Behind the front panel of a wall-hung telephone generator lie nuts, screw heads and leads, some of them live. This part covers them and lies against the wall.

Positions are across from the middle and up from the foot:
- The front panel is 160 × 200 mm with 4 mm corners; the outlines match.
- Terminal studs at ±15 and ±45, 172.5 up, stand 7 mm out of the panel's back. Their 12 mm washers and downward tags reach from 160 to 179 up.
- Mounting screws at ±21, 53 and 85 up, have 12 mm washers and stand 5 mm out.
- Leads come through at ±21, 132 up, and run to the terminals.
- Wall screws of 4.5 mm pass at ±72, 8 and 192 up.
- It comes off for wiring repairs. The panel has pilot holes for 3 mm wood screws at ±38, 58 and 134 up.

The panel is varnished mahogany, and its edge shows beside this one. Yearly need: 1,000.

Since its edge shows beside the panel's, the board is varnished mahogany too, sawn to the same 160 × 200 mm outline. It is 12 mm thick.

The tallest item stands 7 mm out, so the pockets are 8 mm deep and leave 4 mm of wood between live metal and wall. One pocket of 112 × 32 mm takes all four terminals with their tags. Two grooves run down from it over the lead holes to the lower mounting screws. They are 16 mm wide, which gives the 12 mm washers 2 mm on each side. Pocket corners of 8 mm radius suit a 16 mm router cutter.

Four 3.2 mm holes, countersunk from the wall side, keep the screw heads off the wall. The wall screws pass through 6 mm holes. The rear edges are rounded 1 mm.

The model, in CadQuery:

```python
"""Back board."""

import cadquery as cq

BOARD_W, BOARD_H, BOARD_R, EASE = 160, 200, 4, 1
BACK_T = 12
EYELET_D = 6
EYELET_INSET = 8
CHANNEL_W, CHANNEL_H, CHANNEL_Z, GROOVE_W, GROOVE_DEPTH = 112, 32, 167, 16, 8  # room for nuts and leads
BACK_SCREWS = [(y, z) for y in (-38, 38) for z in (58, 134)]
WOOD_CLEAR = 3.2
WOOD_SINK = 6
POLE_T = 12
POLE_GAP = 20
AXIS_Z = 69
POLE_OUT = POLE_GAP / 2 + POLE_T
POLE_MID = POLE_OUT - POLE_T / 2
MOUNT_Y = 21
MOUNT_SCREWS = [(y, AXIS_Z + s * POLE_MID) for y in (-MOUNT_Y, MOUNT_Y) for s in (-1, 1)]

board = (
    cq.Workplane("XY", origin=(0, BOARD_H / 2, 0))
    .rect(BOARD_W, BOARD_H)
    .extrude(-BACK_T)
    .edges("|Z")
    .fillet(BOARD_R)
    .faces("<Z")
    .edges()
    .fillet(EASE)
)

channel = (
    cq.Workplane("XY", origin=(0, CHANNEL_Z, 0))
    .rect(CHANNEL_W, CHANNEL_H)
    .extrude(-GROOVE_DEPTH)
    .edges("|Z")
    .fillet(GROOVE_W / 2)
)
board = board.cut(channel)

for y, z in MOUNT_SCREWS[::2]:
    groove = (
        cq.Workplane("XY", origin=(y, (z + CHANNEL_Z) / 2, 0))
        .slot2D(CHANNEL_Z - z + GROOVE_W, GROOVE_W, 90)
        .extrude(-GROOVE_DEPTH)
    )
    board = board.cut(groove)

board = (
    board.copyWorkplane(cq.Workplane("XY", origin=(0, BOARD_H / 2, 0)))
    .rarray(BOARD_W - 2 * EYELET_INSET, BOARD_H - 2 * EYELET_INSET, 2, 2)
    .hole(EYELET_D)
)

back = cq.Plane(origin=(0, 0, -BACK_T), xDir=(-1, 0, 0), normal=(0, 0, -1))
result = (
    board.copyWorkplane(cq.Workplane(back))
    .pushPoints(BACK_SCREWS)
    .cskHole(WOOD_CLEAR, WOOD_SINK, 90)
)
```
